- Needed: 120,000 a year, for the left and right front arms of a small drone.
- Closes the gear chamber from below. It comes off by itself for gear changes and lets out the motor's cooling air.
- Datum, mm: rotor axis, pod's underside at z 0, x outward.
- Opening: 20.6 across round the rotor, narrowing to 12 at the motor, 10.3 at x −20 and about 9.4 toward the hinge. The next cover ends at x −31.8.
- Bosses: faces at z 2.3, for 1.4 x 4 screws at x −21 and −28. Four rests in the pod stand at z 1.2.
- Gear shaft: lower end at z 1.7 in flight, sinking to 1.4 at rest.
- Motor: 8.5 across, axis x −10.4, pressed in from below, face at z 6.4. Its shaft ends at z 1.4, and it sheds 1.7 W into air flowing down beside it.
- Pinion on the motor shaft: 3.5 across, from z 1.8 to 5.
- Leads: four, 0.8 thick, run inward past the screws at z 2.3, at y ±3 (motor) and ±3.9 (lamp).
- The motor must not creep downward when warm.

At rest the gear shaft leaves 1.4 mm above the underside, so the floor is a plain 1.2 mm ABS plate with 0.2 mm to spare. It sits flush in the opening with 0.1 mm of play.

Both screws are at the inner end, where the arm has bosses. The plate's own bosses, 4.9 mm across, clear the motor leads by only 0.15 mm a side, so the leads must lie to either side before the floor goes on. The pod's four rests stop the rest of the plate from being pushed up into the gear. Nothing holds the outer end down except the plate's own stiffness, which is enough because this pod does not stand on the ground.

Air leaves by three slots, each 7 x 1.4 mm. The middle one lies under the motor shaft, whose end is only 0.2 mm above the plate, so a slightly long shaft does not rub.

A 1.4 mm peg at x −13.75 ends 0.15 mm below the motor's face. It misses the pinion by just over 0.8 mm and limits any creep to that gap of 0.15 mm. Being symmetrical, the moulding fits both arms.

The part in build123d (millimetres):

```python
"""Front pod floor."""

import math
from typing import NamedTuple
from build123d import *

THIN = 1.1  # arms, pods and inner walls
DRAFT = math.tan(math.radians(0.7))
VENT_W = 1.4
SMALL_CLEAR = 1.7
SMALL_WELL_R = 1.5


class Arm(NamedTuple):
    pivot: tuple  # of the left arm
    heading: float  # open, from +x
    swing: float  # to folded
    length: float  # pivot to rotor
    base: float  # underside above the floor
    root: float  # height of the flat root
    ridge: float
    gable_from: float  # where the ridge begins, from the pivot
    gable_skew: float
    detent: float  # where the detent bears, from +x
    bush: tuple  # ends of the hinge's bush, from the underside
    cover_screws: tuple  # from the rotor


FRONT = Arm((29.3, -30.5), -37, 122, 84, 27, 8.6, 11.7, 19, 1, 189, (-1.5, 10.4), (-35, -70))
ROOT_R = 6.5
BEAM_R = 5.7
COVER = 1.2
COVER_PLAY = 0.1
COVER_SEAT = 1.3
COVER_BOSS = 2.3
FLOOR_SCREWS, FLOOR_END = (-21, -28), -31.3  # of the pod's floor, from the rotor
POD_R, LOBE_POD_R, STEP_R, STEP_X = 11.4, 7.1, 6.2, -20.3
MODULE = 0.3
PINION_TEETH = 9
GEAR_TEETH = 60
MOTOR_X = -(MODULE * (PINION_TEETH + GEAR_TEETH) / 2 + 0.05)
FLOOR_VENTS = -16.5, MOTOR_X, MOTOR_X + 2.6  # in the pod's floor; the motor's shaft ends over the middle one
MOTOR_D = 8.5
MOTOR_Z = 6.4


def polar(radius, angle, about=(0, 0)):
    return about[0] + radius * math.cos(math.radians(angle)), about[1] + radius * math.sin(math.radians(angle))


def oblong(x0, x1, y0, y1, r=0):
    return [(x0, y0, r), (x1, y0, r), (x1, y1, r), (x0, y1, r)]


def capsule(a, ra, b, rb):
    """The outline round two circles."""
    heading = math.degrees(math.atan2(b[1] - a[1], b[0] - a[0]))
    flank = math.degrees(math.acos((ra - rb) / math.dist(a, b)))
    near, far = rb / math.cos(math.radians(flank / 2)), ra / math.sin(math.radians(flank / 2))
    return [(*polar(near, heading + s * flank / 2, b), rb) for s in (-1, 1)] + [(*polar(far, heading + s * (90 + flank / 2), a), ra) for s in (1, -1)]


def outline_edges(corners, inset):
    """The lines and arcs round corners (x, y, radius), moved inward by inset."""
    if sum(a[0] * b[1] - b[0] * a[1] for a, b in zip(corners, corners[1:] + corners[:1])) < 0:
        corners = corners[::-1]
    bends = []
    for k, (x, y, r) in enumerate(corners):
        here = Vector(x, y)
        come = (here - Vector(corners[k - 1][:2])).normalized()
        go = (Vector(corners[(k + 1) % len(corners)][:2]) - here).normalized()
        turn = math.atan2(come.cross(go).Z, come.dot(go))
        inward, way = Vector(-come.Y, come.X), math.copysign(1, turn)
        tip = here + (inward - come * math.tan(turn / 2)) * inset
        r = r and max(r - way * inset, 0.15)
        start, end = tip - come * r * abs(math.tan(turn / 2)), tip + go * r * abs(math.tan(turn / 2))
        centre = start + inward * way * r
        bends.append((start, centre + (tip - centre).normalized() * r if r else None, end))
    edges = []
    for (start, middle, end), following in zip(bends, bends[1:] + bends[:1]):
        if middle is not None:
            edges.append(Edge.make_three_point_arc(start, middle, end))
        if (following[0] - end).length > 1e-5:
            edges.append(Edge.make_line(end, following[0]))
    return edges


def slab(corners, *levels):
    """An outline drawn through levels (height, inset), with flat and conical sides."""
    rings = [[Pos(0, 0, z) * edge for edge in outline_edges(corners, inset)] for z, inset in levels]
    faces = [Face(Wire(rings[0])), Face(Wire(rings[-1]))]
    for low, high in zip(rings, rings[1:]):
        for a, b in zip(low, high):
            flat = a.geom_type == GeomType.LINE
            faces.append(Face(Wire.make_polygon([a @ 0, a @ 1, b @ 1, b @ 0])) if flat else Shell.make_loft([Wire([a]), Wire([b])], ruled=True).face())
    return Solid(Shell(faces))


def turned(x, y, *profile):
    """An upright round body through (radius, height) points."""
    rim = [(0, 0, profile[0][1]), *[(r, 0, z) for r, z in profile], (0, 0, profile[-1][1])]
    return Pos(x, y) * Solid.revolve(Face(Wire.make_polygon(rim)), 360, Axis.Z)


def peg(x, y, r, tip, root, draft=DRAFT):
    """A round post of radius r at height tip that grows by the draft toward height root."""
    return turned(x, y, (r, tip), (r + abs(root - tip) * draft, root))


def leaning(corners, z0, z1, inset):
    return slab(corners, (z0, inset + z0 * DRAFT), (z1, inset + z1 * DRAFT))


def leaning_round(x, r, z0, z1, inset):
    return turned(x, 0, (r - inset - z0 * DRAFT, z0), (r - inset - z1 * DRAFT, z1))


def beam_plan(arm):
    return capsule((-arm.length, 0), ROOT_R, (STEP_X, 0), BEAM_R)


def step_plan():
    return capsule((STEP_X, 0), STEP_R, (MOTOR_X, 0), LOBE_POD_R)


def cover_plate(arm, screws, x0, x1):
    """The stretch from x0 to x1 of the plate that closes the arm's underside."""
    inset = THIN + COVER_PLAY
    with BuildPart() as plate:
        add([leaning(beam_plan(arm), 0, COVER, inset), leaning(step_plan(), 0, COVER, inset), leaning_round(0, POD_R, 0, COVER, inset)])
        add(slab(oblong(x0, x1, -POD_R, POD_R), (-1, 0), (COVER + 1, 0)), mode=Mode.INTERSECT)
        for x in screws:
            add(peg(x, 0, SMALL_WELL_R + 0.95, COVER_BOSS, COVER / 2))
            add(turned(x, 0, (SMALL_WELL_R + 0.03, -0.1), (SMALL_WELL_R, COVER_SEAT), (SMALL_CLEAR / 2, COVER_SEAT), (SMALL_CLEAR / 2, 3)), mode=Mode.SUBTRACT)
    return plate.part


arm = FRONT

with BuildPart() as floor:
    add(cover_plate(arm, FLOOR_SCREWS, FLOOR_END, POD_R))
    add(peg(MOTOR_X - MOTOR_D / 2 + 0.9, 0, 0.7, MOTOR_Z - 0.15, COVER / 2))  # keeps a warm motor from creeping out of its seat
    with BuildSketch():  # the motor's cooling air leaves here
        with Locations(*[(x, 0) for x in FLOOR_VENTS]):
            SlotOverall(7, VENT_W, rotation=90)
    extrude(amount=COVER, mode=Mode.SUBTRACT)

result = floor.part
```
